The first wheel after a toy motor's worm has to pass the motion on to a slower gear beside it. Measured along its own axis, with the worm's axis at 0:
- Acetal worm: single start, module 0.5, pitch diameter 5.4, centres 8.7 mm. Reduction 24:1.
- Next gear: acetal, 26 teeth, module 0.6, 20° pressure angle, profile shift −0.15, lying from 3.9 to 6.3 mm, and free to shift by 0.3 either way. Centres 12 mm.
- It turns on a fixed steel pin of 2 mm, between two walls that keep it in place. They lean apart for draft, and stand at −7.8 and +7.8 mm at the pin's height.
- Up to 500 rpm. With the output held it carries 0.0185 N·m, in both directions.
- Greased for life, and quiet.
- 30,000 a year.

Both mates are acetal, so this gear is nylon. One moulding holds a worm wheel of 24 teeth and a pinion of 14, which follows from the 12 mm centres. No joint is needed between them.

The wheel is 2.4 wide, centred on the worm. The pinion runs from the wheel's face to 6.6 mm, 0.3 past its mate. Its profile shift of +0.3 keeps 14 teeth from being undercut, and against the mate's −0.15 it takes up part of the play in the bearings. At 0.0185 N·m the pinion's teeth carry 0.0185 / 0.0042 = 4.4 N.

Hubs of 5 mm reach to 7.4 on both sides, so the walls locate the gear with nearly 0.4 to spare at each end. Pushed all the way toward the wheel's side, the pinion ends at 6.2; with its mate pushed the other way, to start at 4.2, it still covers 2.0 of the mate's 2.4 mm. The bore is 2.12 on a land in the middle and opens toward both ends for draft. The gate lies in a pocket 0.4 deep in one hub's end, so its stub can't rub on the wall.

CAD program (FreeCAD, mm):

```python
"""First gear."""

from math import acos, cos, pi, radians, sin, tan

import FreeCAD as App
import Part
from FreeCAD import Vector

LAND = 1.8  # half the length of the bore's straight part
PLAY = 0.2  # from each hub's end to CHANNEL
LEAD_IN = 0.3
GATE_SUNK = 0.4  # on what runs, the gate lies in a pocket or on a flat, under the running face
ROUND_DRAFT = 1
SLOPE = tan(radians(ROUND_DRAFT))
BACKLASH = 0.22  # of the module, unless a gear is given its own, as both are here
CHANNEL = 7.6  # from the middle to each wall at the channel's floor; 7.8 at this gear's pin
WORM_MODULE = 0.5
WORM_TEETH = 24
TRAIN_MODULE, TRAIN_DEDENDUM = 0.6, 1.35
PINION_SHIFT = 0.3
PINION_BACKLASH = 0.1
FIRST_PINION = 14
WORM_FACE = 2.4
TRAIN_FACE = 2.4
SECOND_PLANE = 3.9
GEAR_PIN = 2
GEAR_PLAY = 0.12
GEAR_HUB = 5
HUB_REACH = CHANNEL - PLAY
HUB_GATE, HUB_POCKET = 1.85, 2.4


def post(d, z0, z1):
    """A round post, d across at z0, that widens toward z1."""
    height = abs(z1 - z0)
    return Part.makeCone(d / 2, d / 2 + height * SLOPE, height, Vector(0, 0, z0), Vector(0, 0, z1 - z0))


def turned(*points):
    """A solid of revolution about z through (diameter, z) points."""
    outline = [Vector(d / 2, 0, z) for d, z in points]
    profile = Part.Face(Part.makePolygon(outline + outline[:1]))
    return profile.revolve(Vector(0, 0, 0), Vector(0, 0, 1), 360)


def pin_hole(d, z0, z1, lead=LEAD_IN):
    """A cored hole that is d across on a land in its middle, and has draft and a lead-in toward both ends."""
    middle, wide = (z0 + z1) / 2, d + 2 * SLOPE * ((z1 - z0) / 2 - LAND - lead)
    return turned((0, z0), (wide + 2 * lead, z0), (wide, z0 + lead), (d, middle - LAND), (d, middle + LAND), (wide, z1 - lead), (wide + 2 * lead, z1), (0, z1))


def gate_pocket(d, x, z):
    """Sinks a gate under the running face at z."""
    return Part.makeCylinder(d / 2, 2 * GATE_SUNK, Vector(x, 0, z - GATE_SUNK))


def gear_outline(module, teeth, shift=0.0, backlash=BACKLASH, dedendum=1.25):
    """Involute teeth of 20 degrees, the first on +x."""
    pressure, pitch = radians(20), module * teeth / 2
    base, root, tip = pitch * cos(pressure), pitch + module * (shift - dedendum), pitch + module * (shift + 1)
    involute = lambda a: tan(a) - a
    thickness = module * (pi / 2 + 2 * shift * tan(pressure) - backlash)
    half = lambda r: thickness / (2 * pitch) + involute(pressure) - involute(acos(min(base / r, 1)))
    flank, step = (root, (root + tip) / 2, tip), 2 * pi / teeth
    spot = lambda r, a: Vector(r * cos(a), r * sin(a), 0)
    edges = []
    for a in (k * step for k in range(teeth)):
        rising, falling = [spot(r, a - half(r)) for r in flank], [spot(r, a + half(r)) for r in reversed(flank)]
        edges += [Part.Arc(*rising).toShape(), Part.LineSegment(rising[-1], falling[0]).toShape(),
                  Part.Arc(*falling).toShape(), Part.LineSegment(falling[-1], spot(root, a + step - half(root))).toShape()]
    return Part.Face(Part.Wire(edges))


def teeth(outline, z0, z1):
    return outline.translated(Vector(0, 0, z0)).extrude(Vector(0, 0, z1 - z0))


def pinion_outline(count):
    return gear_outline(TRAIN_MODULE, count, PINION_SHIFT, PINION_BACKLASH, TRAIN_DEDENDUM)


def gear_hub(gear, z0, z1, gate_z):
    gear = gear.multiFuse([post(GEAR_HUB, -HUB_REACH, z0), post(GEAR_HUB, HUB_REACH, z1)]).removeSplitter()
    gear = gear.cut(pin_hole(GEAR_PIN + GEAR_PLAY, -HUB_REACH, HUB_REACH))
    return gear.cut(gate_pocket(HUB_POCKET, HUB_GATE, gate_z))


def make_first_gear():
    """The worm's wheel and the first pinion."""
    wheel = teeth(gear_outline(WORM_MODULE, WORM_TEETH, backlash=0.35), -WORM_FACE / 2, WORM_FACE / 2)
    pinion = teeth(pinion_outline(FIRST_PINION), WORM_FACE / 2, SECOND_PLANE + TRAIN_FACE + 0.3)
    return gear_hub(wheel.fuse(pinion), -WORM_FACE / 2, SECOND_PLANE + TRAIN_FACE + 0.3, -HUB_REACH)


result = make_first_gear()
Part.show(result)
```
